The traction battery of a warehouse truck is 24 lead cells, each 196 x 47 x 686 mm and 18.9 kg. They stand four along and six across, at pitches of 197 and 47.2 mm. This part is the floor and the two ends of their tray; separate flat panels will close the long sides. The tray slides lengthwise on two plastic strips, each 40 mm wide, 95 mm either side of its centreline. End stops stand 805 mm apart, the bay is 295 mm across, and there is 722 mm of height above the strips. An eye fixed to one end, 32 mm above the underside, is pulled with about 1 kN. For service the full battery, about 490 kg, hangs from four hooks at the ends. One tray per truck, 120 a year.

Hung from its ends, the tray carries 4.8 kN from floor to hooks. The floor cannot take this to the ends by itself: over 796 mm the cells' 4.45 kN would bend it with 4,450 x 796 / 8 = 443,000 N mm, which is 1,320 MPa on its section of 283.7 x 2.66² / 6 = 335 mm3, and S235 yields at 235. The side panels must carry the battery, so they have to be welded along the floor and up both ends before the tray is lifted. Bending floor and ends from one sheet saves two more welds, across the corners. The sheet is 2.66 mm S235, laser-cut and bent twice, then powder coated with the finished tray.

It is 801 mm long outside, which leaves 4 mm between the stops. Inside, 796 mm takes the 787 mm row of cells. The sheet is 283.7 mm wide for the 283 mm of six cells, so the side panels will hold them snugly.

The ends rise to 716 mm, above the cells. Each has two 18 mm lifting holes, 140 mm apart and 18 mm below the edge. A hook's 1.2 kN presses on its hole with 1,200 / (18 x 2.66) = 25 MPa. The bends are 3 mm inside, small enough to keep the floor flat over the strips.

The part in CadQuery (millimetres):

```python
"""Tray shell."""

import cadquery as cq

T2_7 = 2.66
TRAY = (801, 289, 716)

w, d, h = TRAY
inside = (
    cq.Workplane("XY", origin=(0, 0, T2_7))
    .box(w - 2 * T2_7, d, h, centered=(True, True, False))
    .edges("|Y and <Z")
    .fillet(3)
)
lifting_holes = (
    cq.Workplane("YZ", origin=(0, 0, h - 18))
    .pushPoints([(-70, 0), (70, 0)])
    .circle(18 / 2)
    .extrude(w, both=True)
)

result = (
    cq.Workplane("XY")
    .box(w, d - 2 * T2_7, h, centered=(True, True, False))
    .edges("|Y and <Z")
    .fillet(T2_7 + 3)
    .cut(inside)
    .cut(lifting_holes)
)
```
